This part joins the rear right leg of a drone's landing gear to the underside of its rear frame. Take the centre of the leg tube's upper end as datum.

The tube is 28 mm outside with a 2 mm wall. It is bent in one loop with the front leg, which slants the other way, and has no drain. Two crossbars, bolted 44 mm deep in tees that are glued to the loop, tie it to the left one. From the datum it runs down, leaning 31.7° toward the tail in side view and 6.5° outward in front view. The frame's underside is 21 mm higher than the datum, level but for 1° of draft. Its corner is cut off for the arm: the edge runs slantwise from about 30 mm ahead of the datum to 22 mm inboard of it, so the leg's end stands just outside the frame. It has three M6 threads, about 8 mm deep and open at the top. Two are 78.5 mm inboard, one 6 mm behind the datum and one 38 mm ahead of it. The third is 42.5 mm inboard and 38 mm ahead.

The worst landing puts 1,200 N upward on the foot, which stands 60 mm behind the datum and 41 mm outboard. A bent leg must be replaceable. Expect rain and fertiliser. Yearly need: 2,000.

The foot's offset of 73 mm turns 1,200 N into 87 N m at the tube's end, and all three threads lie inboard of the leg. So the part is a sleeve on the tube's slant, with a flange that reaches inboard under the frame.

I die-cast it in A380: the compound angle then costs nothing per piece, and 2,000 a year carry the die. The casting is drafted along the tube's axis, so sleeve, ribs and core all leave the die along it.

The sleeve is 37 mm across with a bore machined to 28.2 mm. Its section of about 3,300 mm³ bears 87 N m at 26 MPa. The tube enters 38 mm and stops on a shoulder. An M5 cross bolt, 28 mm below the tube's end, holds it. The loop's two ends splay and the crossbars hold it sideways, so a bent leg can't slide out of its sockets in place. The landing gear comes down whole once the three M6 screws of each of its four sockets are undone. Without its two crossbar bolts the bent loop then draws off the bars, and without its cross bolts the sockets come off its ends.

The flange is 5 mm thick. Two ribs run from it down the sleeve, because the bolts pull on one side only.

The sleeve is cored from below only, to 4 mm short of the flange's top face and parallel to it, so that the casting itself closes the top. A second core from above would leave a 25 mm mouth, most of it outside the frame's edge: rain and fertiliser would run into the leg and stay there. The front socket on the same loop stands outside its frame's edge too. I ask its designer to close it likewise, with 4 mm of metal, or the tube still fills from there.

CAD program (CadQuery, mm):

```python
"""Rear right leg socket. The origin is the centre of the leg tube's upper end; z runs up the slanted tube, and x points inboard, square to the plane of the leg's loop."""

import math
import cadquery as cq

DRAFT, LEAD_IN = 1.0, 0.8
MOUTH, LOW = 248, 402
LEG_D = 28
LEG_X = 270
LEG_LEAN = 6.5
LEG_CORNERS = [(-322, 558), (-457, 18), (-306, 18), (-204, 95), (204, 95), (306, 18), (437, 18), (437, 160), (300, 382)]
LEG_SOCKET_DEPTH, LEG_SOCKET_D, LEG_FLANGE, LEG_GUSSET_DROP = 38, 37, 5, 20
LEG_BOLTS = [(150, 306), (150, 262), (186, 262)]
LEG_FLANGES = [(138, 320), (250, 320), (250, 258), (200, 250), (138, 250)]
LEG_GUSSETS = [(142, 286), (222, 256)]
LEG_PIN_Z = -28
LEG_SOCKET_TOP, LEG_SOCKET_BORE, LEG_SOCKET_ROOF = 64, LEG_D + 0.2, 4


def leg_point(y, z):
    return cq.Vector(-(LEG_X - (z - LEG_CORNERS[1][1]) * math.tan(math.radians(LEG_LEAN))), y, z)


# At the leg's upper end, with x square to the loop's plane.
lean, draft = math.radians(LEG_LEAN), math.radians(DRAFT)
leg_top, leg_low = leg_point(*LEG_CORNERS[-1]), leg_point(*LEG_CORNERS[-2])
socket_place = cq.Plane(leg_top, cq.Vector(math.cos(lean), 0, -math.sin(lean)), (leg_top - leg_low).normalized())

# The cross frame's underside, with z pointing up.
frame_face = cq.Plane((0, MOUTH, LOW), (1, 0, 0), (0, -math.sin(draft), math.cos(draft)))


def spot(x, y, z=0):
    """A point on the cross frame's underside, or z above it, as the leg socket sees it."""
    return socket_place.toLocalCoords(frame_face.toWorldCoords((-x, y - MOUTH, z)))


# The cross frame's underside, as the leg socket sees it.
centre = spot(0, MOUTH)
top = cq.Plane(centre, spot(-1, MOUTH) - centre, spot(0, MOUTH, 1) - centre)


def below(depth):
    """All that lies deeper than this under the flange's top face."""
    return cq.Workplane(top).workplane(offset=-depth).rect(1000, 1000).extrude(-500)


high = LEG_SOCKET_TOP

# Flange
plan = [(p.x, p.y) for p in (spot(x, y, -LEG_FLANGE / 2) for x, y in LEG_FLANGES)]
flange = (
    cq.Workplane("XY", origin=(0, 0, high))
    .placeSketch(cq.Sketch().polygon([*plan, plan[0]]).vertices().fillet(10))
    .extrude(-2 * high, taper=0.7)
    .cut(below(LEG_FLANGE))
)

# Barrel
r_high, r_low = (LEG_SOCKET_D / 2 + (z - LEG_PIN_Z) * math.tan(draft) for z in (high, -LEG_SOCKET_DEPTH))
barrel = (
    cq.Workplane("XZ")
    .polyline([(0, high), (r_high, high), (r_low, -LEG_SOCKET_DEPTH), (0, -LEG_SOCKET_DEPTH)])
    .close()
    .revolve(360, (0, 0, 0), (0, 1, 0))
)
socket = flange.union(barrel)

# Gussets
for x, y in LEG_GUSSETS:
    tip = spot(x, y, 1 - LEG_FLANGE)
    reach = math.hypot(tip.x, tip.y)
    slope = cq.Plane((17, 0, -LEG_GUSSET_DROP), (0, 1, 0), (-LEG_GUSSET_DROP - tip.z, 0, reach - 17))
    rib = (
        cq.Workplane("XY", origin=(0, 0, high))
        .center((15.5 + reach) / 2, 0)
        .rect(reach - 15.5, 6.4)
        .extrude(-2 * high, taper=0.7)
        .cut(cq.Workplane(slope).rect(400, 400).extrude(-200))
        .rotate((0, 0, 0), (0, 0, 1), math.degrees(math.atan2(tip.y, tip.x)))
    )
    socket = socket.union(rib)

socket = socket.intersect(below(0))

# The core's narrow end, above the tube. It stops short of the flange's top face, so that the casting keeps rain out of the leg.
core = (
    cq.Workplane("XY", origin=(0, 0, -3.5))
    .circle((LEG_D - 3) / 2)
    .extrude(43.5, taper=DRAFT)
    .intersect(below(LEG_SOCKET_ROOF))
)

# The tube's bore, with the chamfer that leads the tube into it
r = LEG_SOCKET_BORE / 2
bore = (
    cq.Workplane("XZ")
    .polyline([
        (0, -LEG_SOCKET_DEPTH),
        (r + LEAD_IN, -LEG_SOCKET_DEPTH),
        (r, -LEG_SOCKET_DEPTH + LEAD_IN),
        (r, 0),
        (0, 0),
    ])
    .close()
    .revolve(360, (0, 0, 0), (0, 1, 0))
)

# Holes for the pin and the flange's bolts
pin = cq.Workplane("YZ", origin=(0, 0, LEG_PIN_Z)).circle(5.2 / 2).extrude(LEG_SOCKET_D / 2 + 3, both=True)
bolts = (
    cq.Workplane(top)
    .pushPoints([(-x, y - MOUTH) for x, y in LEG_BOLTS])
    .circle(6.4 / 2)
    .extrude(-(LEG_FLANGE + 0.5))
)

result = socket.cut(core).cut(bore).cut(pin).cut(bolts)
```
